This white panel covers the upper left half of a tower robot's housing and comes off for service. In plan, from the robot's centre, the housing runs through (−340, −345), (−383, −160), (−383, 180), (−165, 385) and (−12, 385) with 30 mm corners; the metal frame's faces lie 1.9 mm inside that. M4 nuts in the frame's end face are at y −136 and 156, at heights of 1,865, 2,410 and 2,955 mm. Three more in the back face are at x −44, each 35 mm lower. On the end face, centred on y 10, a sensor recess with round ends, 128 × 630 mm, sits at 2,425 mm and a camera pod, 150 × 100 mm, at 1,932 mm. The lower panel ends at 1,745 mm and a rim starts at 3,068 mm. Expect 5 to 35 °C and 100 panels a year.

The panel is over a metre high, but only 100 are needed. A mould of that size would never pay, so it is white ABS sheet, 3 mm thick, routed flat and then heated and bent over a form at its three corners. A laser would melt the edges, and ABS gives off toxic fumes under it. The colour goes right through, so scratches hardly show.

It lies on the frame's faces and runs from 1,772 to 3,065 mm at the end face. Towards the back, both edges dip by 45 mm.

ABS grows more than the aluminium frame, by about 0.06 mm per degree over the 1,090 mm between the outer screws. Twenty degrees moves each end by 0.6 mm. The holes are therefore 5.5 mm for 4 mm screws, which leaves 0.75 mm all round; tight holes would make the panel bulge.

The recess opening matches the frame's. The pod's opening is 1 mm larger all round, so the panel lifts off past it. The free corners are rounded, 15 mm at the front and 8 mm at the back.

The model, in CadQuery:

```python
"""Upper left panel."""

import math
import cadquery as cq

SHEET = 1.9
SIDES = (-1, 1)
WIDTH = 970
PLAN = [(340, -345), (383, -160), (383, 180), (165, 385), (12, 385)]
SHROUD_X = PLAN[1][0]
SHROUD_BACK = PLAN[3][1]
SHROUD_R = 30
FACE_Y = 10
TIERS, DIP = ((470, 1745), (1772, 3065)), 45
PANEL_T, PANEL_HOLE = 3, 5.5  # ABS; the holes let it grow with the warmth
PANEL_SCREWS, FACE_SCREW_Y, BACK_SCREW_X, BACK_DROP = ((560, 1105, 1650), (1865, 2410, 2955)), 146, 44, 35
RECESS_W = 128
RECESS_LEN = 630
RECESS_Z = 2425
POD_W = 150
POD_H = 100
POD_Z = 1932


def beside(path, gap):
    """The polyline that runs gap to the left of path."""
    points = [cq.Vector(*p) for p in path]
    normals = [cq.Vector(a.y - b.y, b.x - a.x).normalized() for a, b in zip(points, points[1:])]
    mitres = [normals[0], *((m + n) * (1 / (1 + m.dot(n))) for m, n in zip(normals, normals[1:])), normals[-1]]
    return [((p + m * gap).x, (p + m * gap).y) for p, m in zip(points, mitres)]


def between(a, b, part):
    return a[0] + (b[0] - a[0]) * part, a[1] + (b[1] - a[1]) * part


tier = 1

low, high = TIERS[tier]
start, end = between(PLAN[2], PLAN[3], 0.35), between(PLAN[2], PLAN[3], 0.88)
slant = cq.Plane(
    origin=(*start, 0),
    xDir=(end[0] - start[0], end[1] - start[1], 0),
    normal=(end[1] - start[1], start[0] - end[0], 0),
)
run = math.dist(start, end)

# the bent sheet
outer = beside(PLAN, SHEET - PANEL_T)
inner = beside(outer, PANEL_T)
panel = (
    cq.Workplane("XY", origin=(0, 0, low - DIP))
    .polyline([*outer, *inner[::-1]])
    .close()
    .extrude(high - low + DIP)
)
for path, bend in ((inner, SHROUD_R - SHEET), (outer, SHROUD_R - SHEET + PANEL_T)):
    for x, y in path[1:-1]:
        corner = cq.selectors.NearestToPointSelector((x, y, (low - DIP + high) / 2))
        panel = panel.edges(corner).fillet(bend)

# top and bottom edges dip towards the back
dips = (
    cq.Workplane(slant)
    .polyline([(0, high), (run, high - DIP), (WIDTH, high - DIP), (WIDTH, high)])
    .close()
    .polyline([(0, low), (run, low - DIP), (-WIDTH, low - DIP), (-WIDTH, low)])
    .close()
    .extrude(WIDTH, both=True)
)
panel = panel.cut(dips)

# the corners at the front and at the back seam
panel = panel.faces("<Y").edges("not |Z").fillet(15)
panel = panel.faces("<X").edges("|Y").fillet(8)

# openings in the side face
face = cq.Workplane("YZ", origin=(SHROUD_X - SHEET, 0, 0))
screws = (
    face.pushPoints([(FACE_Y + s * FACE_SCREW_Y, z) for s in SIDES for z in PANEL_SCREWS[tier]])
    .circle(PANEL_HOLE / 2)
    .extrude(PANEL_T)
)
recess = face.center(FACE_Y, RECESS_Z).slot2D(RECESS_LEN, RECESS_W, 90).extrude(PANEL_T)
pod = face.center(FACE_Y, POD_Z).rect(POD_W + 2, POD_H + 2).extrude(PANEL_T).edges("|X").fillet(21)

# screw holes in the back
back_screws = (
    cq.Workplane("XZ", origin=(0, SHROUD_BACK - SHEET, 0))
    .pushPoints([(BACK_SCREW_X, z - BACK_DROP) for z in PANEL_SCREWS[tier]])
    .circle(PANEL_HOLE / 2)
    .extrude(-PANEL_T)
)
panel = panel.cut(screws).cut(recess).cut(pod).cut(back_screws)

result = panel.mirror("YZ")
```
